- Closes the side of a narrow gap between a mirror's wedge-shaped block and the plate on its slope, at the upper end, against stray sunlight.
- Datum: the foot of the block's upright face, where the block stands on its seat.
- The block's side is flat. At the upright face it rises 69.3 mm, then slopes down at 45°.
- The plate's underside is at 72.4 mm there. Adjusting the mirror moves it up or down by as much as 2.2 mm. The plate's edge lies 0.5 mm inside the block's side.
- A separate shield covers the rest of the side, from 6.2 mm behind the upright face.
- No load but its own weight. −40 to +30 °C, in full sun under a clear cover.
- Each block has one on either side: 6 a year.

This only has to stop light, so it can be a thin flat strip on the block's side. I cut it by laser from 1 mm 5052-H32 sheet. Bare aluminium reflects the sun and does not rust.

The height follows from the adjustment. The plate's underside can rise to 72.4 + 2.2 = 74.6 mm, so a 75 mm strip still just overlaps it. The strip is 6 mm wide, which leaves 0.2 mm to the next shield, enough for the cutting tolerance.

It lies flat against the block and is glued there over most of its height. The free top stands beside the plate with 0.5 mm between them, so the plate can still tilt. There are no holes and no bends.

The part in CadQuery (millimetres):

```python
"""Wedge edging. Runs up each side of the wedge's upright face, and closes the gap under the mirror plate's top.

Drawn lying flat: the upright face is at x = -33 and its foot at y = 0; x runs back along the wedge's side, y up it.
"""

import cadquery as cq

RISER_X0 = -33
CHEEK_T = 1
EDGING_W = 6
EDGING_H = 75


result = (
    cq.Workplane("XY", origin=(RISER_X0, 0, 0))
    .rect(EDGING_W, EDGING_H, centered=False)
    .extrude(CHEEK_T)
)
```
